One small part is to serve at six places on the sides of a crawler's body: as pivot for two lift links, as rest for the folded links, and as end stop for the raised arms. Distances are from the body's side face, where each place has an M5 thread 9.2 mm deep.

Links and arms are 5 mm rolled plate, with their inner face at 6 mm. At the pivots, a flanged bronze bush with an 8 mm bore reaches from 6 to 12 mm; it must turn freely although the plate's thickness varies. At rests and stops, the plate's edge should meet the part 3.95 mm from its centre.

The worst load is at a stop: 1.1 kN across the part, 8.5 mm from the face, if one arm touches first. Everything is exposed to sewage. That makes 600 a year.

A stepped sleeve under an M5 screw does all three jobs, and one part number gives 600 equal turned pieces. It is 303 stainless, which stands the sewage and runs well in bronze.

The outer part is 7.9 mm across. It fits the 8 mm bush, which closes a little when pressed in, and gives the 3.95 mm radius for rest and stop. It starts at 5.7 mm and ends at 12.1 mm, so the 6 mm bush has 0.4 mm of end play for plate as rolled. The screw's head keeps the bush on.

The inner part is 11 mm across. At the stop, 1.1 kN x 8.5 mm tries to tip the sleeve over its foot's edge, 5.2 mm from the centre. That needs 1.8 kN of screw tension, which an M5 gives easily. At the step the stress is 1,100 x 2.8 / 40 = 77 N/mm². The bore is 5.1 mm, to leave as much wall as possible. The fillet under the screw's head may be 5.7 mm across, and on a sharp 5.1 mm edge the head would not seat flat. So the bore's outer edge has a chamfer to 5.8 mm, which still leaves the head a flat ring out to 7.3 mm.

CAD program (FreeCAD, mm):

```python
"""Short sleeve."""

import FreeCAD as App
import Part
from FreeCAD import Vector

RUN = 0.05
TUB_W = 96
LINK_X = 54
LINK_T = 5
PIVOT_D = 8
SLEEVE_D = 11
PIN_D = PIVOT_D - 2 * RUN  # a bush closes when it is pressed in
SHOULDER_X, SLEEVE_END_X = LINK_X - 0.3, LINK_X + LINK_T + 1.1

body_d = SLEEVE_D
body_l = SHOULDER_X - TUB_W / 2
pin_d = PIN_D
pin_l = SLEEVE_END_X - SHOULDER_X
bore = 5.1
mouth = 5.8  # clears the fillet under the screw's head

length = body_l + pin_l
mouth_l = (mouth - bore) / 2

body = Part.makeCylinder(body_d / 2, body_l)
pin = Part.makeCylinder(pin_d / 2, pin_l, Vector(0, 0, body_l))
sleeve = body.fuse(pin).removeSplitter()

# Outer edges at both ends
ends = [e for e in sleeve.Edges
        if abs(e.CenterOfMass.z) < 1e-4 or abs(e.CenterOfMass.z - length) < 1e-4]
sleeve = sleeve.makeChamfer(0.3, ends)

# Bore and its mouth
sleeve = sleeve.cut(Part.makeCylinder(bore / 2, length))
sleeve = sleeve.cut(Part.makeCone(bore / 2, mouth / 2, mouth_l, Vector(0, 0, length - mouth_l)))

result = sleeve
Part.show(result)
```
